One of two side plates that form a robot's upper arm, from a block at the top down to the elbow hinge. Positions count from the centre of the arm's upper joint face, rearward and down. The plate's inner face is 39 mm from the arm's middle, and a cover leaves room out to 48.5. It is screwed to the block by three M4 at (−22, 12), (12, 22) and (38, 24), and takes the end of the actuator's 8 mm pin at (36.5, 9). The elbow's ball bearing, 15 × 28 × 7 mm, sits at (−12, 187). An 8 mm pin for a stop buffer stands at (−23, 153). Covers need M3 threads at (−22, 51), (−23, 120), (32, 51) and (13, 140). The actuator loads each plate with 2,250 N, and the buffer with about 0.9 kN. We make 200 a year.

The bearing sets the thickness. Its seat is 7 mm deep from the inner face and a 1.5 mm lip stops it on the outside, so the plate is 8.5 mm thick and ends 47.5 mm from the middle, inside the cover.

The outline is wide at the top, where block and actuator pin are, and narrows to a round end with about 5 mm of metal round the bearing. A large window takes out the middle. The front strip beside it is 16 mm wide, or 13 at a cover screw, so even if it took all 2,250 N the pull would be 2,250 / (13 × 8.5) = 20 MPa. The load also runs aslant, at most by the 48.5 mm in 178 between the actuator's pin and the bearing, and so pushes sideways with up to 2,250 × 48.5 / 184.5 = 590 N. If this strip took all of that too, over the window's 116 mm, its ends would bend with 590 × 116 / 2 = 34,000 N mm, which is 34,000 / (8.5 × 16² / 6) = 94 MPa. Together that makes about 115 MPa, and 7075-T6 yields at about 500.

The M4 heads are sunk, since the cover lies close. The buffer's pin is pressed in, while the actuator's pin has a slight clearance so that the plate slides on over it. I mill it from 7075, inner face and bearing seat first, and paint it with the inner face, the bores and the threads masked.

The part in CadQuery (millimetres):

```python
"""Arm plate left. From the centre of the arm's upper joint face, x runs out to the plate, y rearward and z up, so what lies below has a negative z."""

import cadquery as cq

SCREWS = {2: (0.4, 2.4, 3.8, 1.5), 2.5: (0.45, 2.9, 4.5, 2), 3: (0.5, 3.4, 5.5, 2.5), 4: (0.7, 4.5, 7, 3), 5: (0.8, 5.5, 8.5, 4),
          6: (1, 6.6, 10, 5), 8: (1.25, 9, 13, 6), 10: (1.5, 11, 16, 8), 12: (1.75, 13.5, 18, 10)}
TIGHT = 0.02
ELBOW_PIN = 8
ELBOW_EYE, ELBOW_AXIS = (36.5, -9), (-12, -187)  # (y, z) from the centre of the upper joint face
ARM_PIVOT = ((15, 28, 7), 6, 39)
LIP = 1.5
ARM_BLOCK_SCREWS, ARM_FRONT, ARM_REAR = [(-22, -12), (12, -22), (38, -24)], -31, ELBOW_EYE[0] + 10
ARM_SCREWS = {-1: [(-22, -51), (-23, -120)], 1: [(32, -51), (13, -140)]}
ELBOW_STOP = (-11, 34)
ELBOW_BUFFER = (8, 16, 10)

(_, bearing_d, bearing_w), _, inner = ARM_PIVOT
ey, ez = ELBOW_AXIS
thickness = bearing_w + LIP
outer = inner + thickness

inside = cq.Workplane("YZ", origin=(inner, 0, 0))
outside = cq.Workplane("YZ", origin=(outer, 0, 0))

plate = (
    inside
    .polyline([(ARM_REAR, 0), (ARM_FRONT, 0), (ARM_FRONT, ez - 19), (ey + 17, ez - 19), (ARM_REAR, -32)])
    .close()
    .extrude(thickness)
    .edges(cq.selectors.NearestToPointSelector(((inner + outer) / 2, ARM_REAR, -32)))
    .fillet(60)
    .edges("|X and >Z")
    .fillet(3)
    .edges("|X and <Z")
    .fillet(19)
)

window = (
    inside
    .polyline([(27, -32), (-15, -24), (-15, -140), (2, -140)])
    .close()
    .extrude(thickness)
    .edges("|X exc <Z")
    .fillet(8)
    .edges("|X and <Z")
    .fillet(7)
)

bearing_seat = inside.pushPoints([ELBOW_AXIS]).circle((bearing_d - TIGHT) / 2).extrude(bearing_w)

result = (
    plate
    .cut(window)
    .cut(bearing_seat)
    .copyWorkplane(outside)
    .pushPoints([ELBOW_AXIS])
    .hole(bearing_d - 4)
    .pushPoints([ELBOW_EYE])
    .hole(ELBOW_PIN + TIGHT)
    .pushPoints([(ey + ELBOW_STOP[0], ez + ELBOW_STOP[1])])
    .hole(ELBOW_BUFFER[0] * 0 + ELBOW_BUFFER[0] - TIGHT)
    .pushPoints(ARM_BLOCK_SCREWS)
    .cboreHole(SCREWS[4][1], SCREWS[4][2] + 0.7, thickness - 4)
    .pushPoints(ARM_SCREWS[-1] + ARM_SCREWS[1])
    .hole(3)
)
```
